Two copper busbars run side by side under a transformer's cover, and a short circuit pushes them apart. At two places a fixed rear jaw backs them. Design the front jaw that closes on it.

Sizes are in mm from the front face and top edge of the lower bar, the neutral.

- Neutral bar: 60 high, 8 thick.
- Phase bar: also 60 x 8. It starts at the neutral's top edge and goes up; its front face is 16 further forward.
- Rear jaw: 30 wide, with M8 bolts 82 above and 82 below the datum edge. Their heads and washers lie on your part and need 7 of depth.
- Tank's rim: 52 in front of the neutral's face. The whole assembly is lowered past it.

With 25 kA in each, bars 62 apart repel with 2 x 10⁻⁷ x 25,000² / 0.062 = 2.0 kN a metre, and several times that at the first peak. There is 231 V between them, in oil of up to 100 °C. We build 1000 of these a year.

The jaw has to hold two bars whose faces are 16 apart, without joining them electrically. I rout it from densified wood, which insulates, stands hot oil and does not heat in the bars' field as steel would.

Its back is stepped by the same 16, so it bears on both bars at once. The step slopes from 12 to 4 below the neutral's top edge, which leaves 43 of the neutral's 60 in contact. Its corners are rounded by 8; in the inner one, that keeps a crack from starting.

The block is 30 wide, like the jaw behind it, and 218 high. The 9 mm bolt holes at ±82 pass 17.5 outside the bars, with 27 of wood from their centres to the ends.

The front is flat, 37 ahead of the neutral's face. That leaves 21 of wood over the phase bar, and with 7 for the bolt heads the jaw passes the tank's rim by 8.

CAD program (OpenSCAD, mm):

```openscad
// Bar cleat. The front is toward -y: the neutral's front face lies at y = -180, and its top edge at z = 0.

$fn = 96;

LV_Y = -170;
PALM_T = 20;
BAR_T = 8;
LINK_Y = LV_Y - PALM_T / 2 - BAR_T / 2;
NEUTRAL_Y = LINK_Y + BAR_T;
PHASE_Y = LINK_Y - BAR_T;
SUPPORT_T = 30;
SUPPORT_H = 218;
BAR_CLEAT_Y = -217;
SUPPORT_BOLT_Z = 82;  // above and below the line between the neutral and phase bars
CLEAR_8 = 9;
RAMP_R = 8;
eps = 0.01;

side = -1;
low = NEUTRAL_Y + side * BAR_T / 2;
high = PHASE_Y + side * BAR_T / 2;
end = SUPPORT_H / 2;
ramp = [[low, (side - 0.5) * BAR_T], [high, (side + 0.5) * BAR_T]];

function unit(v) = v / norm(v);

// Arc of radius r that rounds corner p on the way from a to b.
function rounded(a, p, b, r) =
    let (
        u = unit(a - p),
        v = unit(b - p),
        half = acos(u * v) / 2,
        centre = p + unit(u + v) * r / sin(half),
        from = p + u * r / tan(half) - centre,
        start = atan2(from[1], from[0]),
        sweep = sign(cross(p - a, b - p)) * (180 - 2 * half),
        steps = ceil($fn * abs(sweep) / 360)
    )
    [for (i = [0 : steps]) centre + r * [cos(start + sweep * i / steps), sin(start + sweep * i / steps)]];

module outline() {
    polygon(concat(
        [[low, -end]],
        rounded([low, -end], ramp[0], ramp[1], RAMP_R),
        rounded(ramp[0], ramp[1], [high, end], RAMP_R),
        [[high, end], [BAR_CLEAT_Y, end], [BAR_CLEAT_Y, -end]]
    ));
}

difference() {
    rotate([90, 0, 90])
        linear_extrude(height = SUPPORT_T, center = true)
            outline();

    for (z = [-SUPPORT_BOLT_Z, SUPPORT_BOLT_Z])
        translate([0, BAR_CLEAT_Y - eps, z])
            rotate([-90, 0, 0])
                cylinder(d = CLEAR_8, h = low - BAR_CLEAT_Y + 2 * eps);
}
```
